- Each large joint of a robot has a thin steel tube through its centre, with a cable bundle inside. This part keeps the tube's end from cutting the wires.
- Tube: 9 mm outside, 8 mm bore. Datum is its end face; 2 mm of its length is free to hold on to.
- At one end of the tube the part sits in a pocket 11.4 mm across, whose floor is 2 mm behind the datum. The pocket is open to the front, and its mouth is 1 mm in front of the datum.
- Cable: a 5.3 mm bundle of fine PTFE-insulated wires, which twists by up to 178° each way and leaves the tube at an angle.
- Grease may reach it.
- It goes on by hand, at one end of the tube with the cable already in place, and must come off again for repair.
- Six per arm, 6,000 a year.

The wires need a soft, round edge, and the part has to go on by hand and come off again for repair. A small rubber cap does both, but not by hand alone in the pocket: there it lies level with the mouth, and a blunt hook has to lift it out by the lip, which reaches in past the tube's bore and so gives the hook a hold. I mould it in NBR, which stands grease; 6,000 a year justifies a simple mould.

The cap is stretched over the last 2 mm of tube. Its seat is 8.4 mm on a 9 mm tube, and these 0.6 mm of stretch let it grip without glue. A moulded rubber size like this varies by about 0.2 mm, so with a seat of 8.8 mm some caps would sit loose and the moving cable could push them off. The cap is 10.2 mm outside, about 10.7 mm once stretched, which leaves about 0.3 mm to spare all round in the pocket.

A lip 1 mm thick covers the tube's end face. An opening of 8 mm, the same as the bore, would cost the cable no room, but would leave the tube's inner edge bare: stretched, it would be up to 8.6 mm wide, and the wires could rub on steel. So the opening is 6.5 mm. On the tube it is at most 7.3 mm, which puts over 0.3 mm of rubber inside the steel edge all round and still lets the 5.3 mm bundle through. The lip's inner edge has a 0.8 mm radius, and the bundle bends over that instead of over the steel rim.

CAD program (FreeCAD, mm):

```python
"""Arm cable guard. A rubber cap for the tube's end, which lies at z = 0."""

import FreeCAD as App
import Part
from FreeCAD import Vector

TUBE_WALL = 0.5
GUARD_WALL = 0.9  # before it is stretched
GUARD_GRIP = 2
GUARD_LIP = 1
GUARD_TIGHT = 0.6  # well over the spread of a moulded size
GUARD_REACH = 0.75  # of the lip, in past the tube's bore
GUARD_ROUND = 0.8  # the lip's inner edge, over which the cable bends

tube_d = 9

bore, seat = tube_d - 2 * (TUBE_WALL + GUARD_REACH), tube_d - GUARD_TIGHT
outside = seat + 2 * GUARD_WALL
bottom = Vector(0, 0, -GUARD_GRIP)
guard = Part.makeCylinder(outside / 2, GUARD_GRIP + GUARD_LIP, bottom)
guard = guard.cut(Part.makeCylinder(seat / 2, GUARD_GRIP, bottom))
guard = guard.cut(Part.makeCylinder(bore / 2, GUARD_GRIP + GUARD_LIP, bottom))

lip_edge = [e for e in guard.Edges
            if isinstance(e.Curve, Part.Circle)
            and abs(e.Curve.Radius - bore / 2) < 1e-4
            and abs(e.CenterOfMass.z - GUARD_LIP) < 1e-4]
guard = guard.makeFillet(GUARD_ROUND, lip_edge)

result = guard
Part.show(result)
```
